At the tip of an oil immersion microscope objective, this part holds the front lens 0.17 mm from the cover glass. In mm back from the tip plane, the lens face lies at 0.02, its 3.55 mm neck widens from 0.34 into a cone at 30 degrees to the face, and its round back reaches 5.91; the part centres in an 18.99 mm barrel bore, seats on the barrel's end at 5.04, is clamped at 4.04 by a cap with a 22 x 0.5 thread and a 20.7 mm opening, and meets a spacer at 6.24, round a 16 mm snout that reaches forward to 5.04. Slides hit the tip with 50 N and must not touch glass, surplus oil must run outward over the cap's top at 2.84, and the 600 made each year are wiped with alcohol.

Oil, alcohol and slides all reach this cell, so it is turned from nickel silver, which resists tarnish better than brass.

A slide must land on metal. The tip is a 10 mm flat round a 3.6 mm window, with the lens 0.02 mm below it. Inside its broken edge the flat measures 9.6 by 3.6 mm, or 62 mm², so 50 N presses on it with 0.8 MPa. The weak place is the lip at the window, only 0.3 mm thick; a slide's corner landing there is to be tested.

Behind the lip, a 30 degree seat follows the lens with 0.05 mm for cement. The inside then opens to 16.4 mm, which clears the snout by 0.2 mm all round.

Outside, a cone drops 2.1 mm to a diameter of 19.3 mm, so oil runs outward. A 20.5 mm step ends level with the cap and leaves a 0.1 mm seam for sealant. The 21.4 mm flange just passes the cap's thread, about 21.46 mm at its crests, and is caught under the cap's lip.

The part in OpenSCAD (millimetres):

```openscad
// Front cell. Its origin is on the axis at its rear face, 6.24 behind the tip, and z points to the tip.
// Names that end in _Z are heights above the rear face of the whole objective.

$fn = 96;

EDGE = 0.2;  // edge break; it clears the corner radius that the lathe leaves in the mating piece
NICKEL = 0.005;  // on the inner barrel, which is drawn before plating
SHOULDER_Z = 4.9;
TIP_Z = SHOULDER_Z + 44.74;
TIP_D = 10;
CONE_D = 19.3;
CONE_Z = TIP_Z - 2.1;
STEP_D = 20.5;
STEP_Z = TIP_Z - 2.84;
WINDOW_D = 3.6;
WINDOW_LAND = 0.3;  // thickness of the lip at the window
SEAT_ANGLE = 30;  // seat of the front doublet, from the plane of the tip
FLANGE_D = 21.4;
FLANGE_Z = 45.6;
NOSE_Z = 44.6;
STACK_D = 19;
CELL_PLAY = 0.005;
CELL_D = STACK_D - 2 * NICKEL - CELL_PLAY;
FRONT_CELL_Z = 43.4;
ROOF_D = 13;  // room in the front cell
ROOF_Z = 47.7;
SPACER_BORE_D = 16.4;

// Point at a distance from p towards q.
function toward(p, q, distance) = p + distance * (q - p) / norm(q - p);

// Half section through corners [diameter, height] or [diameter, height, chamfer], with its origin at height base.
module section(base, corners) {
    n = len(corners);
    points = [for (c = corners) [c[0] / 2, c[1] - base]];
    polygon([
        for (i = [0 : n - 1])
            each len(corners[i]) == 3
                ? [toward(points[i], points[(i + n - 1) % n], corners[i][2]),
                   toward(points[i], points[(i + 1) % n], corners[i][2])]
                : [points[i]]
    ]);
}

// Height of the cone on which the front doublet is cemented.
function seat_z(d) = TIP_Z - WINDOW_LAND - (d - WINDOW_D) / 2 * tan(SEAT_ANGLE);

seat_d = WINDOW_D + 2 * (seat_z(WINDOW_D) - ROOF_Z) / tan(SEAT_ANGLE);

module cell() {
    rotate_extrude()
        section(FRONT_CELL_Z, [
            [SPACER_BORE_D, FRONT_CELL_Z, EDGE],
            [CELL_D, FRONT_CELL_Z, EDGE],
            [CELL_D, NOSE_Z],
            [FLANGE_D, NOSE_Z],
            [FLANGE_D, FLANGE_Z],
            [STEP_D, FLANGE_Z],
            [STEP_D, STEP_Z, EDGE / 2],
            [CONE_D, STEP_Z],
            [CONE_D, CONE_Z, EDGE / 2],
            [TIP_D, TIP_Z, EDGE],
            [WINDOW_D, TIP_Z],
            [WINDOW_D, seat_z(WINDOW_D)],
            [seat_d, ROOF_Z],
            [ROOF_D, ROOF_Z],
            [SPACER_BORE_D, FLANGE_Z]
        ]);
}

cell();
```
